Datum: the swivel axis at ground level; x rearward, y toward the mower's middle, z up, in mm.

- Upright stem and wheel axle of a mower's front left caster.
- Stem: turns freely in two bushes of 8 bore, at z = 118 to 128 and 153 to 163. It drops 4 when the mower is lifted.
- Shaft collars with dog-point set screws, 8.5 long, hold it: one under z = 118, one from z = 167 up.
- A 6 × 3 magnet on its top end must stay below z = 180.6.
- Wheel: 94 across, crowned to 82 at its cheeks with edges rounded 5, 34 wide, in line with the stem; axle at x = 30, z = 47. Bearings of 8 bore fill y = −5.5 to 10.5, with a like collar on each side. The wheel is closed at y = −14.5.
- Load: 75 N rearward at the axle, against a kerb, with 18 N of the mower's weight.
- Always wet. 3,000 a year.

Bushes, bearings and collars all have an 8 mm bore, so one bright 8 mm rod can be stem, crank and axle at once, with no weld. Stainless 304 bends well and doesn't rust in wet grass.

From the stem the rod bends inward and back, passes the wheel at y = 31, then turns outward as the axle. That leaves 10 mm between rod and cheek, but only 3 mm where the rod slopes down past the wheel's rounded edge, and puts the wheel straight under the stem, 30 behind it, so it trails without a sideways pull. All bends have a 10 mm radius, so one bending tool does them. The axle ends at y = −14, just inside the closed wheel.

Four drilled seats, 2.6 across and 1 deep, take the set screws' points, so the collars can't creep. The lowest stem seat is the weak section: 75 N × 66.5 mm + 18 N × 30 mm gives about 138 N/mm² at its rim, with the drill's 0.8 mm point counted, against a yield of roughly 200.

A pocket 1.5 deep in the top centres the magnet for gluing and keeps it at z = 180.

CAD program (FreeCAD, mm):

```python
"""Left caster rod."""

import math

import FreeCAD as App
import Part
from FreeCAD import Vector

TRAIL, CASTER_R, CASTER_DROP = 30, 47, 4
TOWER_Z = 109
TOWER_TOP = 160
STEM_FLANGE = 3
COLLAR_L = 8.5
SET_SCREW_Z = 4.5
DOG_D = 2.5
DOG_L = 1
TOWER_SHOULDER = TOWER_Z + 0.5 + COLLAR_L + STEM_FLANGE
CASTER_BEARINGS = (-10.5, -1.5)
CASTER_BEARING_W = 7
ROD_D, ROD_BEND, ROD_TOP, ROD_IN = 8, 10, 178.5, 31
MAGNET_POCKET, MAGNET_SINK = 6.1, 1.5  # in the stem's top
ROD_PATH = [(0, 0, ROD_TOP), (0, 0, 101), (7, -ROD_IN, 80), (TRAIL, -ROD_IN, CASTER_R), (TRAIL, 14, CASTER_R)]


def rod_holes(side):
    """Mouth, outward direction, diameter and depth of each hole in a caster rod: the set screws' seats and the magnet's pocket."""
    r = ROD_D / 2
    # Under and over the stem's bushes, and on each side of the wheel's bearings.
    seats = [
        (Vector(r, 0, TOWER_SHOULDER - STEM_FLANGE - SET_SCREW_Z), Vector(1, 0, 0)),
        (Vector(0, -side * r, TOWER_TOP + STEM_FLANGE + CASTER_DROP + SET_SCREW_Z), Vector(0, -side, 0)),
        (Vector(TRAIL + r, side * (CASTER_BEARINGS[0] - SET_SCREW_Z), CASTER_R), Vector(1, 0, 0)),
        (Vector(TRAIL + r, side * (CASTER_BEARINGS[1] + CASTER_BEARING_W + SET_SCREW_Z), CASTER_R), Vector(1, 0, 0)),
    ]
    return [*((mouth, out, DOG_D + 0.1, DOG_L) for mouth, out in seats),
            (Vector(0, 0, ROD_TOP), Vector(0, 0, 1), MAGNET_POCKET, MAGNET_SINK)]


def drilled(mouth, out, d, depth):
    """A drilled hole, with the 118 degree cone at its end."""
    bottom = mouth - out * depth
    hole = Part.makeCylinder(d / 2, depth + 1, bottom, out)
    return hole.fuse(Part.makeCone(d / 2, 0, 0.3 * d, bottom, out * -1))


def bent_path(points, radius):
    """A wire through the points, with its corners rounded."""
    edges = []
    start = points[0]
    for before, corner, after in zip(points, points[1:], points[2:]):
        u = (before - corner).normalize()
        v = (after - corner).normalize()
        half = u.getAngle(v) / 2
        a = corner + u * (radius / math.tan(half))
        b = corner + v * (radius / math.tan(half))
        middle = corner + (u + v).normalize() * (radius / math.sin(half) - radius)
        edges.append(Part.LineSegment(start, a).toShape())
        edges.append(Part.Arc(a, middle, b).toShape())
        start = b
    edges.append(Part.LineSegment(start, points[-1]).toShape())
    return Part.Wire(edges)


side = -1

path = bent_path([Vector(x, side * y, z) for x, y, z in ROD_PATH], ROD_BEND)
profile = Part.Wire([Part.makeCircle(ROD_D / 2, Vector(0, 0, ROD_TOP))])
bent = path.makePipeShell([profile], True, False)
bent = bent.makeChamfer(0.5, [e for f in bent.Faces if isinstance(f.Surface, Part.Plane) for e in f.Edges])
for hole in rod_holes(side):
    bent = bent.cut(drilled(*hole))

result = bent
Part.show(result)
```
